A cylindrical sensor can on an underwater vehicle needs its front end closed against 3 MPa of sea water. The can is 127 mm outside. From its end, the bore is 117 mm for 15 mm, narrows at 15° to a 115 mm seal bore that runs to 40 mm, and continues at 114.3 mm. Four radial holes for M4 screws lie 8 mm from the end, at 45° to the vertical. Three fittings with M10 stems 12 mm long screw in from the front and seal under their heads: an echo sounder on the axis, a cable connector 38 mm above it and a vacuum valve 38 mm below. A zinc anode, 18 mm across, is fixed by an M4 screw. The cap comes off for service. One is needed per vehicle, 100 a year.

Pressure sets the thickness of the end wall. With 9 mm over a 47.5 mm radius, and no help from the rim, the stress is 1.24 × 3 × (47.5/9)² = 104 MPa. Even doubled beside the centre hole it stays under 6061-T6's 276 MPa. I turn the cap from bar and hard-anodise it, with the threads plugged so that the anode keeps metal contact.

The 127 mm flange bears on the can's end, so the sea holds the cap shut and the screws only locate it. A 38 mm spigot carries two O-rings of 3.53 mm cord; their grooves leave 2.8 mm to the bore, a squeeze of 21%. They lie inboard of the screws, which therefore stay wet and need blind threads. The hollow stops at a 47.5 mm radius to leave about 2 mm behind the drill points. The anode's thread, at a 52 mm radius, runs into the thick spigot wall, not the thin end wall.

With a plain flange the cap would be hard to take off: the flange lies flush with the can, and would leave only the fittings to pull on against the grip of two O-rings. So its back has two notches, 12 mm wide and 2 mm deep, from the rim almost in to the spigot. They lie at top and bottom, clear of the screws and the anode. With the vacuum valve open, a blade in them starts the cap.

The part in build123d (millimetres):

```python
"""Payload cap. z points ahead from its outer face, which lies 6 mm ahead of the can's end; y points up."""

from build123d import *

COIL = {4: 4.9, 6: 7.3}  # outer threads of wire inserts, which this cap does not use
PITCH = {2.5: 0.45, 3: 0.5, 4: 0.7, COIL[4]: 0.7, 5: 0.8, 6: 1, COIL[6]: 1, 8: 1.25, 10: 1.5}
SPIGOT_PLAY = 0.1
SPIGOT_LENGTH = 38
MOUTH_STEP = 1
MOUTH_LENGTH = 15
GROOVE_DEPTH = 2.8
GROOVE_WIDTH = 4.8
GROOVES = (22, 30)
JOINT_SCREW_DEPTH = 8
JOINT_CLOCKS = (45, 135, 225, 315)
PORT_THREAD = 10
ANODE_THREAD = 7.2
CAN_ANODE = 52
CAN_R = 63.5
CAN_SEAL_R = 57.5
CAN_THREAD = 6.4
CAN_END_WALL = 9
CAN_ROOM_R = 47.5
CAP_FLANGE = 6
CAP_PORT_R = 38
PRY_NOTCH = (12, 2)  # width and depth; a blade in the notches starts the cap
PRY_CLOCKS = (0, 180)
DOWN = (Align.CENTER, Align.CENTER, Align.MAX)


def radial(angle, r, z=0):
    """A place round the cap's axis, at an angle from +Y toward +X: its Z points outward, its Y against the cap's z."""
    return Rot(0, 0, -angle) * Pos(0, r, z) * Rot(-90, 0, 0)


def half_section(points):
    """A turned outline of (radius, z), to revolve about Z."""
    return Face(Wire.make_polygon([(r, 0, z) for r, z in points]))


def blind(d, depth):
    """A tapped hole from z = 0 down: the thread at its major diameter, the tap drill beyond it, and the drill's point."""
    core, run_out = round(d - PITCH[d], 1), 2 * PITCH[d]
    return half_section([(0, 0.5), (d / 2, 0.5), (d / 2, -depth), (core / 2, -depth), (core / 2, -depth - run_out), (0, -depth - run_out - 0.3 * core)])


def drill(section, places):
    """Takes a turned hole out of the piece in work at each place."""
    with Locations(*places):
        add(Solid.revolve(section, 360, Axis.Z), mode=Mode.SUBTRACT)


def bore(d, depth, places):
    """Takes a plain hole out of the piece in work at each place, from z = 0 down."""
    with Locations(*places):
        Cylinder(d / 2, depth, align=DOWN, mode=Mode.SUBTRACT)


def groove(top_r, floor_r, start, width):
    return [(top_r, start), (floor_r, start), (floor_r, start + width), (top_r, start + width)]


def spigot(seal_r, length, shoulder):
    """A sealing spigot's outline, from its tip up to the shoulder at z = shoulder."""
    r = seal_r - SPIGOT_PLAY
    points = [(r - 0.8, -length), (r, 2 - length)]
    for depth in GROOVES[::-1]:
        points += groove(r, seal_r - GROOVE_DEPTH, -depth - GROOVE_WIDTH, GROOVE_WIDTH)
    points += [(r, -MOUTH_LENGTH + 0.5), (r + MOUTH_STEP, -MOUTH_LENGTH + 1.5), (r + MOUTH_STEP, 0)]
    return [(x, z + shoulder) for x, z in points]


def joint_places(r, z):
    return [radial(angle, r, z) for angle in JOINT_CLOCKS]


def can_end(flange_r, flange):
    """Outside and inside of a disc that closes the payload can, its outer face at z = 0."""
    outside = spigot(CAN_SEAL_R, SPIGOT_LENGTH, -flange) + [(flange_r, -flange), (flange_r, -0.5), (flange_r - 0.5, 0)]
    return outside, [(CAN_ROOM_R, -flange - SPIGOT_LENGTH), (CAN_ROOM_R, -CAN_END_WALL - 3), (CAN_ROOM_R - 3, -CAN_END_WALL), (0, -CAN_END_WALL)]


CAP_OUTSIDE, CAP_INSIDE = can_end(CAN_R, CAP_FLANGE)
CAN_SPIGOT_R = CAN_SEAL_R + MOUTH_STEP - SPIGOT_PLAY
CAP_PORTS = [(0, 0), (0, CAP_PORT_R), (0, -CAP_PORT_R)]
CAP_ANODE_AT = Pos(CAN_ANODE, 0)

with BuildPart() as cap:
    revolve(half_section(CAP_OUTSIDE + [(0, 0)] + CAP_INSIDE[::-1]), Axis.Z)
    drill(blind(4, CAN_THREAD), joint_places(CAN_SPIGOT_R, -CAP_FLANGE - JOINT_SCREW_DEPTH))
    drill(blind(4, ANODE_THREAD), [CAP_ANODE_AT])
    bore(PORT_THREAD, CAN_END_WALL, [Pos(x, y, 0) for x, y in CAP_PORTS])
    # notches in the flange's back, which end 0.3 short of the spigot
    with Locations(*[Rot(0, 0, -angle) * Pos(0, CAN_SPIGOT_R + 0.3, -CAP_FLANGE) for angle in PRY_CLOCKS]):
        Box(PRY_NOTCH[0], 20, PRY_NOTCH[1], align=(Align.CENTER, Align.MIN, Align.MIN), mode=Mode.SUBTRACT)

result = cap.part
```
